A suction wand has a rod that slides 70 mm inside a tube, pushed out by a spring. This part guides the rod's upper end and seals it round a fixed suction pipe.

Datum: the part's lower face.
- Tube: 26 mm bore, left as drawn, so it scatters by 0.3; anodised.
- Rod from below: 20 across, 13 bore, thread M20 x 1 over 7 mm, then a plain nose 18.5 across and 3.5 long.
- Pipe on the axis: 12 outside. It comes from above, ends 3 above the datum when the rod is fully out, and slides in a rod seal, 12 x 18 x 4.
- The seal must stay in place against drag both ways and against blow-off air, yet be replaceable by hand.
- Spring on top: 24 outside, 20.4 inside, 39 to 70 N.
- A soft ring below takes the end stop.
- The rod must unscrew for repair. 100 a year.

Piston, thread and seal groove are all concentric, so I turn it in one piece from 6061 and anodise it black. At 25.5 mm across it has 0.25 mm of air all round in a bore of just 26 mm, and still 0.1 mm in a drawn bore that comes out 0.3 mm small. At 25.7 mm it would have none left there, and bind.

The lower part is threaded M20 x 1 for 8.5 mm, and a shoulder at 10.5 mm stops the rod's nose. Above it a 13 mm bore clears the pipe.

The seal needs the most thought. In an open seat, drag or blow-off air would push it out. A screwed retainer would add length and a loose piece. I cut a closed groove instead, 18 across and 4.5 wide, under a 1 mm rim with a 15 mm bore. The seal is folded in through the rim and springs open behind it.

The spring bears on the flat top outside that rim, and the whole piston is only 18 mm long.

The part in FreeCAD (millimetres):

```python
"""Wand piston. The seal is folded in through the rim, and springs open in its groove."""

import FreeCAD as App
import Part
from FreeCAD import Vector

WAND_D = 32
WAND_WALL = 3
ROD_D = 20
PISTON_L = 18
ROD_BORE = 13
ROD_PITCH = 1
ROD_THREAD = 7
ROD_NOSE = 3.5
PIPE_SEAL = (18, 4)
SEAL_GROOVE_W, SEAL_RIM_T, SEAL_RIM_D = 4.5, 1, 15  # a rim over its groove keeps the seal in the piston

SEAL_SEAT = PISTON_L - SEAL_RIM_T - SEAL_GROOVE_W
PISTON_THREAD = ROD_THREAD + 1.5 * ROD_PITCH

outside, core, way, rim = WAND_D / 2 - WAND_WALL - 0.25, (ROD_D - ROD_PITCH) / 2, ROD_BORE / 2, SEAL_RIM_D / 2  # the drawn bore scatters by 0.3
thread, groove = ROD_D / 2, PIPE_SEAL[0] / 2

# the half section (radius, z) of the turned piece
piston_section = [
    (rim, PISTON_L - 0.3), (rim + 0.3, PISTON_L),
    (outside - 0.4, PISTON_L), (outside, PISTON_L - 0.4),
    (outside, 0.4), (outside - 0.4, 0),
    (thread + 0.3, 0), (thread, 0.3),
    (thread, PISTON_THREAD), (core, PISTON_THREAD),
    (core, ROD_THREAD + ROD_NOSE), (way, ROD_THREAD + ROD_NOSE),
    (way, SEAL_SEAT), (groove, SEAL_SEAT),
    (groove, SEAL_SEAT + SEAL_GROOVE_W), (rim, SEAL_SEAT + SEAL_GROOVE_W),
]

points = [Vector(r, 0, z) for r, z in piston_section]
profile = Part.Face(Part.makePolygon(points + points[:1]))

result = profile.revolve(Vector(0, 0, 0), Vector(0, 0, 1), 360)
Part.show(result)
```
